This part joins a landing leg to the underside of a quadcopter's deck. Two per aircraft, 12,000 a year.

Put the origin 4 mm below the deck's underside, z up, x outboard. The leg's axis passes through the origin and leans 18 degrees outward on its way down. The leg is a laminate tube, 16 mm outside and 14 inside. Its top end is 1.3 mm down the axis, and a 3.2 mm hole crosses it along y, 9 mm down.

Four M3 x 8 screws come down through the 2 mm deck, on 25 (x) x 27 (y) mm. Users remove legs for transport, so those threads must last.

A hard landing puts 45 N upward on the skid, 65 mm outboard of the origin. The leg must not rattle, and tightening a screw across it must not crush the tube.

Threads that users open often call for metal, so four brass inserts are melted into a 4 mm flange of moulded PA6-GF30. The landing load levers the flange about its outboard edge: 45 x (65 - 16) / 28.7 / 2 gives about 40 N on each inboard insert.

The bore is 15.9 mm, so the tube presses in 0.1 mm tight and cannot rattle. A shoulder stops it at depth. The socket is 20 mm outside and reaches 17 mm down the leg's axis, with a wall of about 2 mm.

An M3 cross screw locks the leg, its head in a round seat and its nut in a hexagon. A web about 5.6 mm thick stands inside the tube along the screw, so tightening it cannot squash the tube.

A rib on the outboard side stiffens the corner between socket and flange. The flange is recessed between its screws, which saves material where nothing bears.

The part in CadQuery (millimetres):

```python
"""Leg socket. z = 0 is the underside of the flange; the leg leans out toward +x."""

import math
import cadquery as cq

TUBE_D = 16
TUBE_WALL = 1
M3_CLEAR = 3.2
LEAST_DRAFT = 0.6
LEAD_IN = 0.4
LEG_ANGLE = 18
LEG_SCREWS = (25, 27)
FLANGE, FLANGE_T, INSERT_D = (32.4, 34), 4, 4
FLANGE_WAIST, FLANGE_RECESS, SOCKET_BLEND = 26, 14, 1.4  # across the two recesses between the screws, and their length
SOCKET_D, SOCKET_L, SOCKET_FLOOR = 20, 17, 2.5
SOCKET_BORE = 15.9  # the leg is pressed in, 0.1 tight, up to a shoulder
CROSS_AT, CROSS_SEAT = 9, 9.2
WEB_T, WEB_L, WEB_PLAY = 5.6, 13, 0.2  # stands inside the leg, so that the cross screw cannot crush it
LEG_TOP = 1.3
NUT_POCKET = 5.7  # across flats, for ISO 4032 M3
drilled = True


def below(z):
    """Everything near the part that lies under the height z."""
    return cq.Workplane("XY", origin=(0, 0, z)).rect(100, 100).extrude(-60)


tilt = math.radians(LEG_ANGLE)
leg = cq.Plane(origin=(0, 0, 0), xDir=(math.cos(tilt), 0, math.sin(tilt)), normal=(-math.sin(tilt), 0, math.cos(tilt)))
leg_side = cq.Plane(origin=(0, 0, 0), xDir=leg.xDir, normal=(0, -1, 0))
half_x, half_y = FLANGE[0] / 2, FLANGE[1] / 2
lean = half_y * math.tan(math.radians(LEAST_DRAFT))

r, shoulder = SOCKET_BORE / 2, TUBE_D / 2 - TUBE_WALL - 2 * WEB_PLAY
bore = (
    cq.Workplane(leg_side)
    .polyline([
        (0, -SOCKET_L - 1), (r + LEAD_IN, -SOCKET_L - 1), (r + LEAD_IN, -SOCKET_L), (r, -SOCKET_L + 2 * LEAD_IN),
        (r, -LEG_TOP), (shoulder, -LEG_TOP), (shoulder - 0.1, 6), (0, 6),
    ])
    .close()
    .revolve(360, (0, 0), (0, 1))
    .intersect(below(FLANGE_T - SOCKET_FLOOR + 0.05))
)

web_mid = WEB_T / 2 + 0.1
web_end = web_mid - WEB_L * math.tan(math.radians(LEAST_DRAFT))
web_sides = (
    cq.Workplane(leg_side)
    .polyline([
        (web_end, -WEB_L), (web_mid, 0), (web_end, WEB_L),
        (-web_end, WEB_L), (-web_mid, 0), (-web_end, -WEB_L),
    ])
    .close()
    .extrude(TUBE_D / 2, both=True)
)
web = (
    cq.Workplane(leg)
    .workplane(offset=-WEB_L)
    .circle((TUBE_D - WEB_PLAY) / 2 - TUBE_WALL)
    .extrude(WEB_L + 6)
    .edges("<Z")
    .chamfer(2 * LEAD_IN)
    .intersect(web_sides)
    .intersect(below(FLANGE_T - 1))
)

# the socket blends into its flange
blend_disc = cq.Workplane("XY", origin=(0, 0, 0.25)).circle(FLANGE_WAIST / 2 - 0.2).extrude(1)
socket = (
    cq.Workplane(leg)
    .workplane(offset=-SOCKET_L)
    .circle(SOCKET_D / 2)
    .extrude(SOCKET_L + 6)
    .edges("<Z")
    .chamfer(0.6)
    .intersect(below(1))
    .union(blend_disc)
    .edges("%ELLIPSE")
    .fillet(SOCKET_BLEND)
)

quarter = [(half_x - lean, half_y), (FLANGE_RECESS / 2 + 2.5, half_y), (FLANGE_RECESS / 2, FLANGE_WAIST / 2)]
side = [(half_x, 0), *quarter, *[(-x, y) for x, y in quarter[::-1]]]
flange_drafts = (
    cq.Workplane("YZ")
    .polyline([(0, 0), (half_y + 1, lean), (half_y + 1, FLANGE_T), (-half_y - 1, FLANGE_T), (-half_y - 1, lean)])
    .close()
    .extrude(FLANGE[0], both=True)
)
flange = (
    cq.Workplane("XY")
    .polyline([*side, *[(-x, -y) for x, y in side]])
    .close()
    .extrude(FLANGE_T)
    .edges("|Z")
    .filter(lambda e: abs(e.Center().y) > 1)
    .fillet(3)
    .intersect(flange_drafts)
)

# rib on the outside
rib = (
    cq.Workplane("XZ")
    .polyline([(9.5, 1), (12.5, -9.5), (14.3, -9), (half_x - 0.5, 1)])
    .close()
    .extrude(1, both=True)
)

cross = cq.Plane(origin=leg.zDir * -CROSS_AT, xDir=leg.xDir, normal=(0, -1, 0))
nut_corners = NUT_POCKET / math.cos(math.pi / 6)
socket = (
    socket.union(flange)
    .union(rib)
    .cut(bore)
    .cut(cq.Workplane(cross).circle(M3_CLEAR / 2).extrude(SOCKET_D, both=True))
    .cut(cq.Workplane(cross).workplane(offset=CROSS_SEAT).circle(2.9).extrude(3))
    .cut(cq.Workplane(cross).workplane(offset=-CROSS_SEAT).polygon(6, nut_corners).extrude(-3))
    .union(web)
)
if drilled:
    socket = socket.cut(cq.Workplane(cross).circle(M3_CLEAR / 2).extrude(TUBE_D / 2, both=True)).cut(
        cq.Workplane("XY").rarray(*LEG_SCREWS, 2, 2).circle(INSERT_D / 2).extrude(FLANGE_T + 0.5, both=True)
    )

result = socket
```
